Design the plate that closes the back of a bezel's right-hand latch and locates the bezel on the server's tab. 30,000 a year, V-0.

Datum: rack-ear plane, under the latch pivot; x outboard, y up, z forward, mm.

- Steel tab: x 0 to 1.5, 29 wide, up to z 12.7. Locate it within 0.15; gather 2.5 of misalignment.
- Button: pivots 4.5 diameter at z 19.5, 8 to 11.5 each side of the middle. Its leg, 16 wide, swings between x -7 and 10. The cap lands on z 17; two ribs under it, 1.4 thick at y ±7.15, dip through the plate as far inboard as x -14. A peg, 3.5 x 2.8, passes through at x -22.8.
- Shell bosses, 5.8 diameter, 2.9 screws: (-45.1, ±12.2, 24.5) and (9, ±13.2, 14.5). Walls 38.9 apart. A cross rib at x -31.7 reaches back to z 22.8, and to z 21 over the lock bar. Saddles close over the pivots, down to z 19.5.
- Spring: 7 outside, 0.7 wire, at x -11.5, foot at z 16.
- Lock bar: 8 wide, back face z 19.5, front z 20.7, inboard of x -21.6.
- Two foam pads, 6 x 4, on z 15 at (0.75, ±10.3).

The pivots pull back with 100 N; a thumb adds 100 N on the cap. Inboard of x -10, stay ahead of z 15.

Everything here lies along one direction, so a straight-pull moulding in PC-ABS V0 does it: a 2 mm plate, 64.5 x 38.4 mm, with posts and ribs on both faces.

Two half-round bearings, 3.5 mm wide, take the pivots from behind. At 100 N the pressure is 50 / (4.5 × 3.35) = 3.3 MPa.

The channels widen toward their mouth with the draft, so their slot is sized at the tab's end, z 12.7, where it leaves 0.15 mm each way. Sized at the plate's back, z 15, it would leave the tab 0.15 + 2.3 × tan 0.5° = 0.17 mm and miss the 0.15 by 0.02 mm. A 35° funnel at their mouth gathers 2.5 mm.

Tapered sockets centre the plate on the two outer bosses, so the screws need not locate it. Stand-offs 7.5 mm high reach the inner bosses, and their screw heads sink into wells, clear of the space behind.

Rails back the lock bar on both sides of the peg's hole, and kerbs beside them keep it in line. Flanges 5.5 mm high along the long edges stiffen the plate under the thumb. Crossed ribs in a 1 mm deep seat centre the spring.

The model, in CadQuery:

```python
"""Guide plate. Here z 0 is the plate's front face, 17 mm ahead of the rack-ear plane; x and y are the brief's."""

from math import radians, tan
import cadquery as cq

DRAFT = 1
RIB_DRAFT = 0.5
EDGE_R = 0.5
COLUMN = 5.6
ROW = 6.1
SKIN = 0.9
WALL = 2
RIB = 1.4
END_BULKHEAD_X = 183.3
SHUT_DRAFT = 3
PLAY, SLIP = 0.3, 0.05  # in moulded running fits, and in the sockets round the outer bosses
HOST_ROOM = 15
KEEPER_T = 1.5
RIGHT_KEEPER_W = 29
KEEPER_H = 12.7
BOSS_D = 5.8
CLEAR_D = 3.2
WELL_D = 6.4
INNER_BOSS, OUTER_BOSS = ((30 + 1 / 3) * COLUMN, 2 * ROW, 24.5), (224, 13.2, 14.5)
BUTTON_X = 200.2
OPENING_L = 21
GAP = 0.5
PIVOT_X, PIVOT_Z, PIVOT_D, PIVOT_L, ROCK = 215, 19.5, 4.5, 23, 14
YOKE_W = 16
YOKE_BACK = 9
WINDOW_X = -3.5
SPRING_X = 203.5
SEAT_DEPTH = 1
SPIGOT_H = 2
SPRING_D = 7
WIRE = 0.7
PLATE_X0, PLATE_X1, PLATE_W, PLATE_R = 164.5, 229, 38.4, 2
FLANGE_H, SOCKET_TAPER = 5.5, 10
BEARING_X0, BEARING_X1, BEARING_T = -4.2, 5.5, 3.5
MOUTH_Z, LEAD_IN, FUNNEL = 0.3, 2.5, 35
CUSHION_T = 4
STRIP = 1.2
BAR_Z = 19.5
BAR_W = 8
BAR_PLAY = 0.4
BAR_END_X = 198
BAR_WINDOW_X, BAR_WINDOW_L, BAR_WINDOW_W = 191.7, 6.6, 4.4  # the peg's hole; the rails stand the full width apart, the hole is PLAY narrower
CAP_X, PLATE_Z = BUTTON_X - PIVOT_X, HOST_ROOM + WALL
BEARING_Y, CAP_RIB_Y = (YOKE_W + PLAY) / 2, (YOKE_W - RIB - PLAY) / 2
CHANNEL_Y = BEARING_Y + CUSHION_T + PLAY
SPIGOT_D = SPRING_D - 2 * WIRE - 2 * PLAY
PLATE_BOSSES = [(x, side * y, z) for x, y, z in (INNER_BOSS, OUTER_BOSS) for side in (1, -1)]
INNER_SPOTS = [(x - PIVOT_X, y) for x, y, _ in PLATE_BOSSES[:2]]
OUTER_SPOTS = [(x - PIVOT_X, y) for x, y, _ in PLATE_BOSSES[2:]]
BAR_WAY_Z = BAR_Z + STRIP + PLAY


def prism(sketch, z0, z1, taper=DRAFT):
    """Extrudes a sketch from z0 to z1, narrowing as it goes."""
    return cq.Workplane("XY", origin=(0, 0, z0)).placeSketch(sketch).extrude(z1 - z0, taper=taper)


def span(x0, x1, width):
    """A sketch of a rectangle from x0 to x1."""
    return cq.Sketch().push([((x0 + x1) / 2, 0)]).rect(x1 - x0, width).reset()


def pair(x0, x1, y0, y1):
    """A sketch of two rectangles, from y0 to y1 on each side of the middle."""
    x, y = (x0 + x1) / 2, (y0 + y1) / 2
    return cq.Sketch().push([(x, y), (x, -y)]).rect(x1 - x0, y1 - y0).reset()


def cross(across):
    """A sketch of two crossed ribs on the spring's axis."""
    return cq.Sketch().push([(SPRING_X - PIVOT_X, 0)]).rect(across, RIB).rect(RIB, across).reset().clean()


def screw_wells():
    """The hollows of the guide plate's two stand-offs."""
    high = INNER_BOSS[2] - PLATE_Z
    r = WELL_D / 2 + high * tan(radians(DRAFT))
    return prism(cq.Sketch().push(INNER_SPOTS).circle(r).reset(), -WALL, high - WALL)


def plate_sinks():
    """Two tapered sockets, which centre the guide plate on the outer bosses, and the spring's seat."""
    deep, r = PLATE_Z - OUTER_BOSS[2], BOSS_D / 2 + SLIP
    top_r = r + deep * tan(radians(SOCKET_TAPER))
    sockets = prism(cq.Sketch().push(OUTER_SPOTS).circle(top_r).reset(), 0, -deep, SOCKET_TAPER)
    seat = span(SPRING_X - PIVOT_X - SPRING_D / 2 - PLAY, WINDOW_X, SPRING_D + 2 * PLAY)
    return sockets.union(prism(seat, 0, -SEAT_DEPTH, SHUT_DRAFT))


keeper_w = RIGHT_KEEPER_W
play = PLAY / 2

x0, x1 = PLATE_X0 - PIVOT_X, PLATE_X1 - PIVOT_X
pivot, mouth, reach = PIVOT_Z - PLATE_Z, MOUTH_Z - PLATE_Z, LEAD_IN + SKIN

outline = span(x0, x1, PLATE_W).vertices().fillet(PLATE_R).reset()
plate = prism(outline, 0, -WALL)

# Bearings for the trunnions
plate = plate.union(prism(pair(BEARING_X0, BEARING_X1, BEARING_Y, BEARING_Y + BEARING_T), 0, pivot))
plate = plate.cut(
    cq.Workplane("XZ", origin=(0, 0, pivot))
    .circle((PIVOT_D + PLAY) / 2)
    .extrude((PIVOT_L + WALL) / 2, both=True)
)

# Flanges carry the thumb's force
plate = plate.union(prism(pair(x0 + PLATE_R, KEEPER_T, PLATE_W / 2 - WALL, PLATE_W / 2), 0, FLANGE_H))

# Rails back the lock bar beside the peg, and kerbs guide it
rails = pair(x0 + PLATE_R, BAR_END_X - PIVOT_X, BAR_WINDOW_W / 2, (BAR_W + BAR_PLAY) / 2 + EDGE_R / 2)
plate = plate.union(prism(rails, 0, BAR_Z - PLATE_Z))
kerbs = pair(x0 + PLATE_R, END_BULKHEAD_X - PIVOT_X, (BAR_W + BAR_PLAY) / 2 - SLIP, (BAR_W + BAR_PLAY) / 2 + RIB)
plate = plate.union(prism(kerbs, 0, BAR_WAY_Z - PLATE_Z))

# Cups round the outer bosses, tied to two channels that take the keeper's edges through a funnel
cups = (
    pair(0, OUTER_BOSS[0] - PIVOT_X, CHANNEL_Y + PLAY, OUTER_BOSS[1] + WELL_D / 2 + SKIN)
    .push(OUTER_SPOTS)
    .circle(WELL_D / 2 + RIB)
    .reset()
    .clean()
)
plate = plate.union(prism(cups, -WALL, OUTER_BOSS[2] - WALL - PLATE_Z))
channels = pair(-reach, KEEPER_T + reach, CHANNEL_Y, keeper_w / 2 + reach)
plate = plate.union(prism(channels, -WALL, mouth, RIB_DRAFT))
drafted = (KEEPER_H - MOUTH_Z) * tan(radians(RIB_DRAFT))  # the slot has its play at the keeper's end
slot = span(-play - drafted, KEEPER_T + play + drafted, keeper_w + PLAY + 2 * drafted)
plate = plate.cut(prism(slot, mouth, mouth + HOST_ROOM - MOUTH_Z, RIB_DRAFT))
funnel = span(-LEAD_IN, KEEPER_T + LEAD_IN, keeper_w + 2 * LEAD_IN)
plate = plate.cut(prism(funnel, mouth, mouth + LEAD_IN / tan(radians(FUNNEL)), FUNNEL))
plate = plate.cut(plate_sinks())

# The spring's spigot
plate = plate.union(prism(cross(SPIGOT_D), -SEAT_DEPTH, SPIGOT_H - SEAT_DEPTH))

# Stand-offs reach up to the shell's inner bosses
standoffs = (
    pair(x0 + PLATE_R + PLAY, INNER_BOSS[0] - PIVOT_X + WELL_D / 2, INNER_BOSS[1], PLATE_W / 2 - WALL / 2)
    .push(INNER_SPOTS)
    .circle(WELL_D / 2 + RIB + PLAY)
    .reset()
    .clean()
)
plate = plate.union(prism(standoffs, 0, INNER_BOSS[2] - PLATE_Z))
plate = plate.cut(screw_wells())

# Ways for the yoke, the peg and the screws
yoke_way = span(
    CAP_X + OPENING_L / 2 - WALL - SKIN,
    YOKE_BACK + (pivot + WALL) * tan(radians(ROCK)) + GAP,
    2 * BEARING_Y,
)
rib_ways = pair(CAP_X - WALL, 0, CAP_RIB_Y - RIB, BEARING_Y)
peg_x = BAR_WINDOW_X - PIVOT_X
peg_way = (
    span(peg_x - BAR_WINDOW_L / 2, peg_x + BAR_WINDOW_L / 2, BAR_WINDOW_W - PLAY)
    .vertices()
    .fillet(EDGE_R)
    .reset()
)
for way in (yoke_way, rib_ways, peg_way):
    plate = plate.cut(prism(way, 0, -WALL, 0))
for x, y, z in PLATE_BOSSES:
    plate = plate.cut(
        cq.Workplane("XY", origin=(x - PIVOT_X, y, z - PLATE_Z)).circle(CLEAR_D / 2).extrude(-WALL)
    )

result = plate
```
